- A robot's left hand, palm up, which supports one side of a serving tray and is in full view.
- Datum: the centre of the end of the forearm's steel tube, 20 mm across, which rises forward at 25°.
- Tray: its flat underside lies 20 mm above the datum. Two M4 screws come down through it, 23 and 49 mm ahead.
- Forearm cover: thin shells that end 63 mm behind the datum. Their opening is about 39 mm across and centred 28 mm below it. The hand must close the opening and centre the shells.
- Load: 25 N down, as far as 150 mm ahead of the datum.
- The tray must rest on the palm and not on the fingers.
- Wiped daily. 100 a year.

A hand with fingers, a socket and a hollow inside would need a complex mould. Sintered nylon builds it in one piece, and it is then filled and painted.

- The tube slides 34 mm into a 20.2 mm socket with a wall of about 3 mm, and is bonded. The load's moment about the socket's middle, 25 N × 0.17 m, presses on each end with about 180 N. That is about 0.5 MPa on the nylon, on average.
- The palm is cut flat at the tray's height. The fingers stay 0.5 to 2 mm lower, so they carry nothing.
- Two bosses, 11 mm across, take heat-set M4 inserts.
- The rest of the palm is hollow with a 2 mm skin, and the fingers are solid. A 2 mm upright web ties socket and bosses together.
- A spigot, tapered from 38.4 to 36 mm over 10 mm, plugs into the forearm and centres its shells. Its open bore also lets the loose powder out.

The part in FreeCAD (millimetres):

```python
"""Left hand. x points back, y up and z to the robot's left; the centre of the tube's end lies at (-282.8, 989.9, 0)."""

import math
import FreeCAD as App
import Part
from FreeCAD import Vector

FIT = 0.1  # bond line between the tube and its socket
HAND_WALL = 2
WRIST_X = -220
LINER_T = 1.6
WRIST_SPIGOT = (38.4, 36, 10)
HAND_ROWS = ((-220, 939, 984, 22, 2.0), (-250, 956, 1001, 25, 2.1), (-280, 966, 1013, 33, 2.4), (-310, 972, 1016, 39, 2.8), (-335, 982, 1015, 40, 3.0), (-348, 991, 1012, 38, 3.0))
FINGERS = ((-27, 44), (-9, 54), (9, 58), (27, 52))  # across, length
FINGER_R, THUMB, PALM_SCREWS = (8.5, 6), ((-268, 992, 20), (-322, 1002, 52)), (-306, -332)
TRAY_Z = 1010
INSERT_D = 5
INSERT_L = 8
TUBE_D = 20
TUBE_CORNER = 858
FOREARM_RISE = 25
FOREARM_L = 312
SOCKET_L = 34
FOREARM = App.Rotation(Vector(0, 0, 1), -FOREARM_RISE).multVec(Vector(-1, 0, 0))
TUBE_END = Vector(0, TUBE_CORNER, 0) + FOREARM * FOREARM_L


def fair(rows):
    """The natural cubic spline through the rows, as a function of the row's number."""
    gaps = [math.dist(a[:4], b[:4]) for a, b in zip(rows, rows[1:])]
    bends = [[0.0] * len(rows[0]) for _ in rows]
    for _ in range(30):
        for k, (g, h) in enumerate(zip(gaps, gaps[1:]), 1):
            bends[k] = [(6 * ((c - b) / h - (b - a) / g) - g * p - h * q) / (2 * (g + h)) for a, b, c, p, q in zip(*rows[k - 1:k + 2], bends[k - 1], bends[k + 1])]

    def row(s):
        k = min(max(int(s), 0), len(gaps) - 1)
        t, u = s - k, k + 1 - s
        return [u * a + t * b + gaps[k] ** 2 / 6 * ((u ** 3 - u) * p + (t ** 3 - t) * q) for a, b, p, q in zip(rows[k], rows[k + 1], bends[k], bends[k + 1])]
    return row


def oval(turn, fullness):
    """A point of the unit superellipse."""
    c, s = math.cos(turn), math.sin(turn)
    r = (abs(c) ** fullness + abs(s) ** fullness) ** (-1 / fullness)
    return c * r, s * r


def lofted(spot, stations, wall, around=24):
    """The solid through the sections spot(station, turn), which run anticlockwise; wall(station) moves its face inward."""
    wires = []
    for s in stations:
        turns = [math.tau * (k / around + 0.25) for k in range(around)]
        points = [spot(s, t) - (spot(s, t + 1e-4) - spot(s, t - 1e-4)).cross(spot(s + 1e-3, t) - spot(s - 1e-3, t)).normalize() * wall(s) for t in turns]
        if s in (stations[0], stations[-1]):  # the ends are flat
            across = (spot(s, 0) - spot(s, math.pi)).cross(spot(s, math.pi / 2) - spot(s, -math.pi / 2)).normalize()
            middle = sum(points, Vector()) * (1 / around)
            points = [p - across * (p - middle).dot(across) for p in points]
        curve = Part.BSplineCurve()
        curve.interpolate(Points=points, PeriodicFlag=True, Parameters=[float(k) for k in range(around + 1)])
        wires.append(Part.Wire([curve.toShape()]))
    return Part.makeLoft(wires, True, False, False, 8)


def halved(count):
    return [k / 2 for k in range(2 * count - 1)]


hand_row = fair(HAND_ROWS)


def hand_spot(s, turn):
    x, low, high, half, full = hand_row(s)
    u, v = oval(turn, full)
    return Vector(x, (low + high + (high - low) * v) / 2, half * u)


def finger(root, tip):
    root, tip = Vector(*root), Vector(*tip)
    cone = Part.makeCone(*FINGER_R, (tip - root).Length, root, tip - root)
    return cone.fuse(Part.makeSphere(FINGER_R[1], tip, tip - root))


def above(y):
    """A block that covers all of the hand above y."""
    return Part.makeBox(300, 100, 200, Vector(-450, y, -100))


def wrist_circle(radius, step):
    """A circle across x, moved from the wrist by step against the forearm's direction."""
    return Part.Wire([Part.Circle(wrist - FOREARM * step, Vector(1, 0, 0), radius).toShape()])


side = 1

stations = halved(len(HAND_ROWS))
part = lofted(hand_spot, stations, lambda s: 0)
knuckles = HAND_ROWS[-2][0]
for across, length in FINGERS:
    part = part.fuse(finger((knuckles, TRAY_Z - FINGER_R[0] - 2, side * across), (knuckles - length, TRAY_Z - FINGER_R[1] - 0.5, side * across * 1.1)))
part = part.fuse(finger(*[(x, y, side * z) for x, y, z in THUMB]))
part = part.cut(above(TRAY_Z))
screws = [Vector(x, TRAY_Z, 0) for x in PALM_SCREWS]
down = Vector(0, -1, 0)

# hollow, with a web that carries the socket and the bosses
hollow = lofted(hand_spot, [-0.2, *stations[1:-2]], lambda s: HAND_WALL)
hollow = hollow.cut(above(TRAY_Z - HAND_WALL))
socket = TUBE_END - FOREARM * SOCKET_L
hollow = hollow.cut(Part.makeCylinder(TUBE_D / 2 + 3, SOCKET_L + 3, socket, FOREARM))
web = Part.makeBox(200, 200, HAND_WALL, Vector(0, -100, -HAND_WALL / 2))
web = web.rotated(Vector(0, 0, 0), Vector(0, 0, 1), 180 - FOREARM_RISE).translated(socket)
hollow = hollow.cut(web)
for screw in screws:
    hollow = hollow.cut(Part.makeCylinder(5.5, INSERT_L + 6, screw, down))
part = part.cut(hollow)

_, low, high, half, _ = HAND_ROWS[0]
wrist = Vector(WRIST_X, (low + high) / 2, 0)
root, tip, length = WRIST_SPIGOT
part = part.fuse(Part.Face(wrist_circle(half - HAND_WALL / 2, 0)).extrude(FOREARM * (HAND_WALL + 1)))
part = part.fuse(Part.makeLoft([wrist_circle(d / 2, step) for d, step in ((root, 0), (tip, length))], True))
part = part.cut(Part.Face(wrist_circle(tip / 2 - LINER_T, length)).extrude(FOREARM * (length + HAND_WALL + 2)))
part = part.cut(Part.makeCylinder(TUBE_D / 2 + FIT, SOCKET_L + 1, TUBE_END, FOREARM * -1))
for screw in screws:
    part = part.cut(Part.makeCylinder(INSERT_D / 2, INSERT_L + 3, screw, down))

result = part.removeSplitter()
Part.show(result)
```
